- A cabinet door is a 6 mm PVC panel, 224 high, with a sponge gasket round its inner face. This part reinforces the outer face along the hinge edge, under the hinges.
- Datum: the door's hinge edge and its mid-height.
- Two steel hinge leaves, each 38 high, lie on the part. They are centred 65.5 above and below the middle and reach 22 in from the edge. They are bent to suit whatever height the part has.
- Their M3 screws are 15.6 in from the edge, at 53.5 and 77.5 above and below the middle, and pass through the door to nuts.
- Worst load: an open door pushed past its stop, with 30 N at its handle. Each leaf's tip then presses in with about 990 N.
- The gasket pushes on this edge with 0.14 N/mm.
- Wiped with alcohol; 2,000 a year.

Two things load this edge: the leaf tips, and a gasket that would bow the panel between and beyond the hinges. Two small blocks would answer the first only. One strip over the full 224 mm answers both. Cemented down, it makes the edge 12 mm thick instead of 6, which is eight times as stiff in bending.

It is PVC, like the door, so the same solvent cement bonds it and both expand alike. The 6 mm thickness lets it be sawn from standard sheet.

The width is 29 mm. The leaf's tip ends 22 mm in, so 7 mm of pad remains beyond it to take the 990 N away from a free edge. Four 3.2 mm holes match the door's and are drilled in a jig. They fit the M3 screws closely, so the screws also locate the leaves.

The model, in CadQuery:

```python
"""Hinge pad.

x = 0 is the cabinet's middle, so the door's hinge edge is at x = -233.
y = 0 is the door's mid-height, and z = 0 the face cemented to the door.
"""

import cadquery as cq

SIZE = 457
T = 6
HALF = SIZE / 2
HINGE_POST_W = 12.7
M3_CLOSE = 3.2
DOOR_H = 224
DOOR_LEFT = -233
PAD_W = 29
TAPE_T = 0.1
HINGE_Z = 65.5
LEAF_T = 3.04
LEAF_SCREW_Z = 12
KNUCKLE_R = 3.05
LEAF_SEAT = HALF + HINGE_POST_W + TAPE_T
PIN_X = -LEAF_SEAT - LEAF_T - KNUCKLE_R
DOOR_LEAF_SCREW = 30
HINGE_SCREWS = [h + s for h in (HINGE_Z, -HINGE_Z) for s in (LEAF_SCREW_Z, -LEAF_SCREW_Z)]
DOOR_HINGE_HOLES = [(PIN_X + DOOR_LEAF_SCREW, z) for z in HINGE_SCREWS]

result = (
    cq.Workplane("XY")
    .center(DOOR_LEFT + PAD_W / 2, 0)
    .rect(PAD_W, DOOR_H)
    .extrude(T)
    .faces(">Z")
    .workplane(origin=(0, 0, T))
    .pushPoints(DOOR_HINGE_HOLES)
    .hole(M3_CLOSE)
)
```
